The plate over a cleaning robot's electronics carries the swivel to which the water hose pulls. Positions are (right, back) in mm from the robot's centre, measured along the plate; heights are from the glass.
- Posts: heads level at height 290, at −255 and 48 back. A third head, with its threads 258 back, lies 27 mm lower and slopes 8° down to the rear. Each has M5 threads at ±17.
- Swivel, upright at 97 back: a 20 mm shank and four M6 screws on a 42 mm circle, clamped between wedges 56 mm across.
- Rails below the edges, M5: (±108, −189), (±80, −277), (±108, 82), (±80, 245).
- Load: 104 N·m from any side, often reversing. The clamp must not settle.
- Free height: a box lid below at 274, a sweeping arm above at 347.
- Wet; 100 a year.

The rear post's slope asks for one bend. I place it 60 mm behind the centre, just after the middle post, so both level posts meet a flat face. At 8° and an inside radius of 18 mm, three times the thickness, 6061-T6 folds gently.

The thickness is 6 mm. Across the swivel the plate is about 240 mm wide, so 104 N·m gives 104,000 / 1311 = 79 MPa if one side takes it all. Stress close round the wedges will be higher and needs a test.

Ahead of the middle post little load passes. There the plate narrows to a cross with two triangular openings, which saves about 0.5 kg.

The four M6 holes are 7.5 mm, as upright screws pass a sloping plate. The M5 holes are 6 mm, as wide as the plate is thick, so the laser can cut them. Counterbores sink the screw heads at both ends. The finish is anodising, because paint under the wedges would creep and loosen the clamp.

CAD program (CadQuery, mm):

```python
"""Top plate. z = 0 is the underside of its level part, 290 above the glass; y runs back from the robot's centre."""

from math import cos, radians, sin, tan
import cadquery as cq

DECK_T, DECK_BEND_Y, DECK_SLOPE, DECK_R = 6, 60, 8, 18
DECK_HOLE = 6  # coarse clearance for M5: the laser cuts nothing narrower than the plate is thick
DECK_SINK = (14, 3.2)  # counterbores at both ends
DECK_HALF, DECK_FRONT, DECK_REAR, DECK_END = 122, -292, 274, 90
CROSS_Y, CROSS_HALF = -62, 113
POST_Y = 255
POST_SCREWS = 17
MIDDLE_POST_Y = 48  # the middle post, just ahead of the swivel, takes the hose arm's moment
FRONT_RAIL = ((108, -189), (80, -277))
REAR_RAIL = ((108, 82), (80, 245))
SWIVEL_Y = 97
SPINDLE_D = 20
SPINDLE_SCREWS, SPINDLE_PCD, SPINDLE_HOLE = 4, 42, 7.5  # M6 from below, upright through the sloping plate


def polar(r, angle, about=(0, 0)):
    return (about[0] + r * cos(radians(angle)), about[1] + r * sin(radians(angle)))


def both(point):
    return [(-point[0], point[1]), point]


def rounded(points, r):
    """A polygon with round corners, as thick as the plate."""
    return cq.Workplane("XY").polyline(points).close().extrude(DECK_T).edges("|Z").fillet(r)


def k_factor(r, t):
    return 0.38 if r <= t else 0.43 if r <= 3 * t else 0.5


def allowance(angle, r, t):
    return radians(abs(angle)) * (r + k_factor(r, t) * t)


DECK_ALLOWANCE = allowance(DECK_SLOPE, DECK_R, DECK_T)
DECK_SETBACK = DECK_R * tan(radians(DECK_SLOPE / 2))
DECK_STRETCH = DECK_ALLOWANCE - 2 * DECK_SETBACK
SLOPE = (
    cq.Location((0, DECK_BEND_Y, 0))
    * cq.Location((0, 0, 0), (1, 0, 0), -DECK_SLOPE)
    * cq.Location((0, -DECK_BEND_Y - DECK_STRETCH, 0))
)  # takes the flat's rear part to its place


def along_slope(y):
    """Where a point of the underside lies in the flat."""
    return DECK_BEND_Y + DECK_STRETCH + (y - DECK_BEND_Y) / cos(radians(DECK_SLOPE))


REAR_POST_SCREW_Y = POST_Y + 1
SPINDLE_BOLTS = [polar(SPINDLE_PCD / 2, (k + 0.5) * 360 / SPINDLE_SCREWS) for k in range(SPINDLE_SCREWS)]


def deck_flat():
    half = [(DECK_END, DECK_FRONT), (DECK_HALF, DECK_FRONT + 48), (DECK_HALF, CROSS_Y - CROSS_HALF), (22, CROSS_Y),
            (DECK_HALF, CROSS_Y + CROSS_HALF - 6), (DECK_HALF, DECK_BEND_Y + 25), (DECK_END, DECK_REAR)]
    flat = rounded(half + [(-x, y) for x, y in reversed(half)], 14)
    for s in (-1, 1):
        flat = flat.cut(rounded([(0, CROSS_Y + s * 23), (-72, CROSS_Y + s * 102), (72, CROSS_Y + s * 102)], 4))

    plain = [p for end in (*FRONT_RAIL, *REAR_RAIL, (POST_SCREWS, MIDDLE_POST_Y)) for p in both(end)]
    sunk = [p for y in (-POST_Y, along_slope(REAR_POST_SCREW_Y)) for p in both((POST_SCREWS, y))]
    middle = along_slope(SWIVEL_Y) - DECK_T / 2 * tan(radians(DECK_SLOPE))
    return (
        flat.faces(">Z").workplane(origin=(0, 0, 0))
        .pushPoints(plain).hole(DECK_HOLE)
        .pushPoints(sunk).cboreHole(DECK_HOLE, *DECK_SINK)
        .pushPoints([(0, middle)]).hole(SPINDLE_D + 1.5)
        .pushPoints([(x, middle + y / cos(radians(DECK_SLOPE))) for x, y in SPINDLE_BOLTS]).hole(SPINDLE_HOLE)
    )


flat = deck_flat()
bend_start = DECK_BEND_Y - DECK_SETBACK
bend_end = bend_start + DECK_ALLOWANCE
block = cq.Workplane("XY").box(1000, 1000, 100)

level = flat.intersect(block.translate((0, bend_start - 500, 0)))
rear = flat.intersect(block.translate((0, bend_end + 500, 0)))
bend = (
    cq.Workplane("XZ", origin=(0, bend_start, 0))
    .moveTo(0, DECK_T / 2)
    .rect(2 * DECK_HALF, DECK_T)
    .revolve(DECK_SLOPE, (0, -DECK_R), (-1, -DECK_R))
)

result = level.union(bend).union(cq.Workplane(obj=rear.val().moved(SLOPE)))
```
